- The part surrounds a replaceable polyimide seal disc in a liquid valve. It lets a user lever the disc off its drive pins without prying on the polyimide.
- Datum: the disc's back face. Angles run anticlockwise from the disc's needle hole, looking at the sealing face.
- Disc: 18.06 mm across and 3.2 mm thick, with 0.3 mm bevels on both edges. The part must stay on it by itself.
- Around it: a fixed bore of 21 mm, in which disc and part turn together.
- Beyond the sealing face: a fixed rim, 4 mm from the datum.
- For a seal change the 21 mm bore is taken away. A small flat blade then comes in from the side at 120°, over a fixed face 0.3 mm below the datum.
- Environment: 4 to 80 °C, with leaked water, methanol, ethanol or acetonitrile.
- Quantity: 1,000 a year, plus spares.

A plain steel ring with one notch does this job. It is turned from 316 tube, since leaked solvent can reach it.

The bore is 18.00 mm on a disc of 18.06 mm. Polyimide is far softer than steel, so the disc takes most of that 0.06 mm and the ring holds without glue. The outside is 20 mm, which gives a 1 mm wall and leaves 0.5 mm to the fixed bore all round.

The ring is 2.8 mm long. It starts level with the disc's back and ends 0.1 mm short of the front bevel, so it grips only the straight rim and stays 0.4 mm below the sealing face. The fixed rim is 1.2 mm from the ring.

The notch in the back edge is 2 mm wide and 0.8 mm deep. With the 0.3 mm gap below, a blade has 1.1 mm to enter, and it lifts against steel. The ring is pressed on with its notch at 120°, where the blade comes in.

CAD program (build123d, mm):

```python
"""Seal band."""

from build123d import *

THROW = 60
WINDOW_AT = 90
SEAL_D = 18
BAND_D, BAND_L, NOTCH_W, NOTCH_DEPTH = 20, 2.8, 2, 0.8
PIN_AT = WINDOW_AT + THROW / 2
BASE = (Align.CENTER, Align.CENTER, Align.MIN)

with BuildPart() as band:
    Cylinder(BAND_D / 2, BAND_L, align=BASE)
    Hole(SEAL_D / 2)
    with Locations(Rot(Z=PIN_AT) * Pos(SEAL_D / 2, 0)):  # PIN_AT is 120 degrees, where the blade comes in
        Box(BAND_D / 4, NOTCH_W, 2 * NOTCH_DEPTH, mode=Mode.SUBTRACT)

result = band.part
```
